Behind and above a robot's lifting unit, a belt motor and its pulleys have to be closed in, and a moving cable chain has to be held. Datum: front face and lower end of the unit's backplate (10 thick), centre line; sizes in mm.

- Side walls, already there: 91 apart inside, up to height 310. The front wall's inner face is 82.5 ahead, with 10 mm bevelled corners.
- Fixing: two M3 threads, ±38, height 276, in a face 76 behind.
- The motor starts at height 178 and reaches 74.2 behind. It hangs from a plate at height 272 to 280, which spans the housing. The chain lying below reaches 139.
- Pulleys reach height 303. Two posts, ±30 and 28 ahead, end at 307.4 to support the top.
- Chain end: rests at height 239.4, with two M3 screws 101.5 behind, at 1 and 13 to the left; pull about 5 N.
- Three leads, up to 5 thick, enter nearby.
- 300 a year.

Floor, back and lid form one strip, so one sheet with two folds closes all three sides, but for a window at the chain's shelf. I use 1.5 mm steel, laser cut and bent. It is 90 mm wide, which leaves 0.5 mm at each side wall, and the lid's front corners follow the bevels.

The floor lies at height 165, just below the motor and 26 mm above the level of the resting chain. The lid's underside is 1.1 mm above the posts, so a pressing hand is stopped there before it reaches the pulleys.

The chain's shelf is a tongue cut from the back and bent outward, 22 mm wide and 32 mm long. It needs no bracket or weld, but it leaves a window 25 mm wide and 33 mm high above the shelf. The motor's case can be touched there, 1.8 mm inside; the plate from which the motor hangs keeps fingers from the pulleys. So the motor is not closed in as the brief asks, and its case can grow hot enough to burn. A plastic plate 1 mm thick, 33 mm wide and 38 mm high, must be glued over the window from outside, standing on the shelf; the chain leaves 3.5 mm for it. With 5 N acting 24 mm out, the bend sees about 15 MPa. Clinch nuts give its M3 screws a thread that thin sheet cannot.

A 16 mm hole with a grommet, beside the shelf, takes the leads. Two screws hold the piece; the chain must be unscrewed too, and the three leads unplugged and drawn out of the grommet, before it can come away.

The model, in OpenSCAD:

```openscad
// Z back, drawn from the brief's datum: X points up, Y to the left and Z ahead.

$fn = 96;
eps = 0.01;

CLEARANCE_3 = 3.4;
SHEET = 1.5;
BEND_R = 1.5;
SHEET_GAP = 0.5;
STANDOFF_HOLE = 4.2;
HEAD_X = 10;
HEIGHT = 815;
Z_FRAME_T = 10;
Z_REAR_Y = 519;
Z_FOOT_Z = 505;
Z_COVER_W = 94;
Z_COVER_FRONT = 84;
Z_BEVEL = 10;
Z_FRAME_L = 272;
Z_INSIDE_W = Z_COVER_W - 2 * SHEET;
Z_HEAD_U = 165;
Z_BACK_W = -76;
Z_MOTOR_PLATE_T = 8;
Z_ENTRY = [249, 35];
Z_ENTRY_D = 16;
Z_JACK_V = 38;
CHAIN_Y = 604;
CHAIN_END = [HEAD_X + 15, 754];
CHAIN_MOUNT = 16;
MOUNT_SCREWS = [0, 12];
MOUNT_SCREW_Y = 6.5;
SHELF_Z = CHAIN_END[1] - 9.6;

Z_TOP = HEIGHT - Z_FOOT_Z;
SHELF_U = SHELF_Z - Z_FOOT_Z;
SHELF_V = [-4, 18];
SHELF_L = 32;

half = Z_INSIDE_W / 2 - SHEET_GAP;
back = Z_BACK_W - SHEET;
front = Z_COVER_FRONT - SHEET - SHEET_GAP;
reach = BEND_R + SHEET;
root = SHELF_U - SHEET - BEND_R;

// Extrudes an outline in (x, z) along Y
module prism_y(span) {
    translate([0, span[1], 0])
        rotate([90, 0, 0])
            linear_extrude(span[1] - span[0])
                children();
}

// The section of a sheet bent around a rectangle, given by its outer faces
module folded(x, z) {
    module core()
        translate([x[0] + reach, z[0] + reach])
            square([x[1] - x[0] - 2 * reach, z[1] - z[0] - 2 * reach]);

    difference() {
        offset(r = reach) core();
        offset(r = BEND_R) core();
    }
}

// A hole up through the back
module drilled(d, point) {
    translate([point[0], point[1], back - eps])
        cylinder(d = d, h = SHEET + 2 * eps);
}

// Lid, back and floor in one piece
module housing() {
    intersection() {
        prism_y([-half - 1, half + 1])
            difference() {
                folded([Z_HEAD_U, Z_TOP], [back, front + 2 * reach]);
                translate([Z_HEAD_U - 1, -Z_FRAME_T - 1])
                    square([reach + 1, front - back]);
            }
        rotate([90, 0, 90])
            linear_extrude(Z_TOP + 1)
                polygon([
                    [half, back - 1], [half, front - Z_BEVEL], [half - Z_BEVEL, front],
                    [-half + Z_BEVEL, front], [-half, front - Z_BEVEL], [-half, back - 1]
                ]);
    }
}

module shelf() {
    difference() {
        prism_y(SHELF_V)
            intersection() {
                folded([root - 1 - 2 * reach, SHELF_U], [back - SHELF_L - 2 * reach, Z_BACK_W]);
                translate([root - 1, back - SHELF_L])
                    square([SHELF_U - root + 2, SHELF_L + SHEET + 1]);
            }
        for (d = MOUNT_SCREWS)
            translate([
                SHELF_U - SHEET - eps,
                HEAD_X - (CHAIN_END[0] - CHAIN_MOUNT - d),
                Z_REAR_Y - Z_FRAME_T - (CHAIN_Y + MOUNT_SCREW_Y)
            ])
                rotate([0, 90, 0])
                    cylinder(d = STANDOFF_HOLE, h = SHEET + 2 * eps);
    }
}

// Lid, back and floor of the Z housing in one piece, with a shelf for the chain
union() {
    difference() {
        housing();
        translate([root, SHELF_V[0] - 1.5, back - eps])
            cube([SHELF_L + 4, SHELF_V[1] - SHELF_V[0] + 3, SHEET + 2 * eps]);
        for (s = [-1, 1])
            drilled(CLEARANCE_3, [Z_FRAME_L + Z_MOTOR_PLATE_T / 2, s * Z_JACK_V]);
        drilled(Z_ENTRY_D, Z_ENTRY);
    }
    shelf();
}
```
